Water running off a van's roof must not fall on whoever is loading, or run into the side doors below, on both sides of the van. Taking the painted aluminium side wall and the road as datums, the door leaves stand 8 mm proud of the wall, their seals span 1,352 mm and reach up to 1,778 mm and swing with the doors, and the roof's edge trim begins at 1,821. Nothing may stand out more than 45 mm or pierce the wall; it sees sun, frost and washing brushes, and 6,000 are needed a year.

The section is the same all along, and 6,000 lengths come to nearly 9 km a year, so an extrusion die pays. Aluminium 6063 extrudes well and grows with the aluminium wall, which spares the adhesive in sun and frost.

The wall must not be pierced, so the strip has a flat back 24 mm high for bonding. That fits the 43 mm between seals and roof trim, and with its foot at 1,790 mm the seals pass 12 mm below.

A shelf reaches out 28 mm and falls 4 mm on the way. It ends 20 mm outside the doors' faces. The outer edge turns down as a drip lip, so that drops let go there instead of creeping back along the underside. At 1,460 mm the strip overlaps the seals by 54 mm at each end. It is sawn to length and powder coated.

A shelf without a rim keeps water out of the doors but not off whoever is loading: the roof's water drips from its whole length, right in front of the opening. So the outer edge also turns up, to 20 mm above the strip's foot. That rim stands 12 mm above the shelf's edge and 4 mm below the top of the back, and makes a gutter that empties at its two open ends, beyond the seals.

CAD program (FreeCAD, mm):

```python
"""Rain strip. z runs along it, x points outward from the wall at x = 0, and y points up from the strip's foot, which is 1790 above the road."""

import FreeCAD as App
import Part
from FreeCAD import Vector
from math import sin, tan

RAIN_STRIP = (1460, 28, 1790)  # length, reach, height of its foot above the road


def outline(points):
    """Edges from the first point to the last through corners (u, v) or (u, v, radius)."""
    spots, edges = [Vector(p[0], p[1], 0) for p in points], []
    last = spots[0]
    for k in range(1, len(spots)):
        p = spots[k]
        r = points[k][2] if len(points[k]) > 2 else 0
        if r:
            a, b = (spots[k - 1] - p).normalize(), (spots[k + 1] - p).normalize()
            half = a.getAngle(b) / 2
            start, end = p + a * (r / tan(half)), p + b * (r / tan(half))
            middle = p + (a + b).normalize() * (r / sin(half) - r)
            edges.append(Part.LineSegment(last, start).toShape())
            edges.append(Part.Arc(start, middle, end).toShape())
            last = end
        else:
            edges.append(Part.LineSegment(last, p).toShape())
            last = p
    return edges


def profile(edges, length):
    """A length of extruded section about z."""
    face = Part.Face(Part.Wire(edges))
    face.translate(Vector(0, 0, -length / 2))
    return face.extrude(Vector(0, 0, length))


reach = RAIN_STRIP[1]

# The outer edge turns down as a drip lip, and up as the rim of a gutter that is open at both ends
edges = outline([(reach - 2, 19), (reach - 2, 8, 2), (2, 12, 1), (2, 24), (0, 24), (0, 0), (2, 0), (2, 10, 1), (reach - 2, 6, 2), (reach - 2, 0), (reach, 0), (reach, 19)])
# The rim's top is fully rounded
edges.append(Part.Arc(Vector(reach, 19, 0), Vector(reach - 1, 20, 0), Vector(reach - 2, 19, 0)).toShape())

result = profile(edges, RAIN_STRIP[0])
Part.show(result)
```
